- A plastic slide rail backs up the track belt between the wheels; this part holds the rail off the crawler's frame.
- Frame side: a flat bar 8 mm wide and 6 mm thick, with an M3 thread on its centre line.
- Rail side: the rail's flat underside, 10 mm wide, parallel to the bar's face and 12 mm from it. The rail runs across the bar.
- The rail's M3 screw comes down on the thread's axis.
- Up to 180 N can press straight down on one of these when the robot rests on a stone.
- Mud, grit and damp.
- 160 a year, so each must cost very little.

A spacer 12 mm high with two parallel faces exists as stock: square tube, 12 x 12 x 1.5 mm, in 6061. Sawing off 10 mm, the rail's width, leaves one drilling through both walls, 3.4 mm for the rail's own screw. At 160 a year that beats milling a block, and it weighs 1.6 g instead of 3.6.

The frame's bar is only 8 mm wide, so the tube's side walls stand just outside its edges and the lower wall has to carry the load inward. With 90 N in each side wall, 1.25 mm outside the bar's edge, the bending is 112 N mm. Beside the screw hole the section is 6.6 x 1.5² / 6 = 2.5 mm³, which gives 45 MPa. The rail's screw pulls through the same wall, so it must be tightened to 0.15 N m only, and held by threadlocker: that is 0.15 / (0.2 x 0.003) = 250 N, and together with the 180 N it gives about 110 MPa. 6061-T6 yields at 240 MPa and carries that easily. The 1 N m that an M3 screw usually gets would crush the plastic under its head, and could bend the wall.

The model, in OpenSCAD:

```openscad
// Rail foot. y points from the bar to the rail: the bar's face lies at y = -6, the rail's at y = 6. z runs along the bar, from one sawn end.

$fn = 96;

CLEAR_3 = 3.4;
RAIL_W = 10;
RAIL_FOOT = 12;
RAIL_FOOT_WALL = 1.5;
eps = 0.5;

difference() {
    linear_extrude(RAIL_W)
        difference() {
            square(RAIL_FOOT, center = true);
            square(RAIL_FOOT - 2 * RAIL_FOOT_WALL, center = true);
        }
    translate([0, 0, RAIL_W / 2])
        rotate([90, 0, 0])
            cylinder(d = CLEAR_3, h = RAIL_FOOT + 2 * eps, center = true);
}
```
